- A microplate is lowered by hand into a nest. This part pushes it sideways against two fixed pins, with 0.7 to 6 N, so that its wells always lie in the same place.
- Datum: y 0 is the upright mounting face, z 0 the plate's underside, x 0 the middle of the plate; +y points towards the plate; mm.
- Plate's side when seated: y -0.24, or -0.74 for the widest plate and 0.26 for the narrowest. Its skirt is 2.4 high.
- Mounting: M2.5 threads in the face at x -46 and -38, z -6. The face ends at x -34.
- Room: from z -9 to -3 under the nest's floor. The floor is open for x ±14, where the part may rise. Behind the face there are 4 mm free from x -34 to 14.
- The plate comes straight down and must not catch. The bevel of the nest's front edge takes in a plate whose side is as far forward as y -1.76. Fingers reach down beside the plate for x ±39.
- Wiped with ethanol. 1,500 a year.

The room under the floor is long and low, which suits a leaf lying along the plate with a pad rising through the opening. Hard 301 strip resists ethanol and needs only laser cutting, deburring and one bend.

The leaf is 0.6 thick and 5.4 high. The pad's edge is 28 mm from the nearer screw and 24 from the end of the face. Clamped at one or the other, and leaving out its slight twist, the leaf has a rate of 3 x 193,000 x 0.0972 / L³ = 2.6 to 4.1 N/mm. The pad's face stands at y 0.6, so a nominal plate moves it 0.84 mm and gets 2.2 to 3.4 N; the widest gets 3.4 to 5.5 N, the narrowest 0.9 to 1.4 N. At the end of the face that is at most 5.5 x 24 / 0.324 = 410 MPa, which hard strip can take.

The pad is 20 wide. Its top flares back by 25°, and the flare's straight length (FLARE_L) is 6 mm. With 3.5 mm its front edge would end at y -1.16, only 0.4 mm behind the widest plate's side. A plate lowered further forward, which the nest's bevel would still take in, would land on that edge and catch. The 6 mm bring the edge to y -2.22. That is 0.46 mm past the furthest plate that the bevel takes in; a bend 1° short costs 0.12 mm of it. Pushed back by a plate, the flare leans out above the nest's front edge, whose top is at z 3. Square corners at the pad's top could cut a finger; they are rounded to a radius of 2 mm, and all edges are deburred. The bend's inner radius is four thicknesses.

The model, in build123d:

```python
"""Locator spring. A leaf along x with an upright pad, whose flared top leads the plate in; y = 0 is its seat."""

from build123d import *

SPRING_T, SPRING_W, SPRING_H, SPRING_L, SPRING_Z, SPRING_HOLES = 0.6, 20, 5.4, 50, -6, (-46, -38)
FLARE_Z, FLARE_R, FLARE_L, FLARE_ANGLE, CORNER_R = 1.8, 2.4, 6, 25, 2
CUT = Mode.SUBTRACT
UP = (Align.CENTER, Align.CENTER, Align.MIN)


def area(x0, x1, y0, y1, radius=0, mode=Mode.ADD):
    with Locations(((x0 + x1) / 2, (y0 + y1) / 2)):
        RectangleRounded(x1 - x0, y1 - y0, radius, mode=mode) if radius else Rectangle(x1 - x0, y1 - y0, mode=mode)


def slab(bounds, z0, z1, radius=0, taper=0, mode=Mode.ADD):
    """A rectangle extruded from z0 to z1."""
    with BuildSketch(Plane.XY.offset(z0), mode=Mode.PRIVATE) as outline:
        area(*bounds, radius)
    extrude(outline.sketch, amount=z1 - z0, taper=taper, mode=mode)


def rounds(d, z0, z1, at=((0, 0),), mode=Mode.ADD):
    with Locations(*[(x, y, z0) for x, y in at]):
        Cylinder(d / 2, z1 - z0, align=UP, mode=mode)


def holes(d, z0, z1, at=((0, 0),)):
    rounds(d, z0, z1, at, CUT)


with BuildPart() as spring:
    with BuildSketch(Plane.YZ):
        with BuildLine():
            stem = Line((0, SPRING_Z - SPRING_H / 2), (0, FLARE_Z))
            bend = JernArc(stem @ 1, (0, 1), FLARE_R, FLARE_ANGLE)
            Line(bend @ 1, bend @ 1 + (bend % 1) * FLARE_L)
            Polyline(stem @ 0, stem @ 0 + (SPRING_T, 0), stem @ 1 + (SPRING_T, 0))
            outer = JernArc(stem @ 1 + (SPRING_T, 0), (0, 1), FLARE_R + SPRING_T, FLARE_ANGLE)
            Polyline(outer @ 1, outer @ 1 + (bend % 1) * FLARE_L, bend @ 1 + (bend % 1) * FLARE_L)
        make_face()
    extrude(amount=SPRING_W / 2, both=True)
    slab((-SPRING_L, 0, 0, SPRING_T), SPRING_Z - SPRING_H / 2, SPRING_Z + SPRING_H / 2)
    with Locations(Plane.XZ.location):
        holes(2.7, -1, 1, [(x, SPRING_Z) for x in SPRING_HOLES])
    fillet(spring.faces().sort_by(Axis.Z)[-1].edges().sort_by(SortBy.LENGTH)[:2], CORNER_R)  # the pad's top corners, where fingers reach down

result = spring.part
```
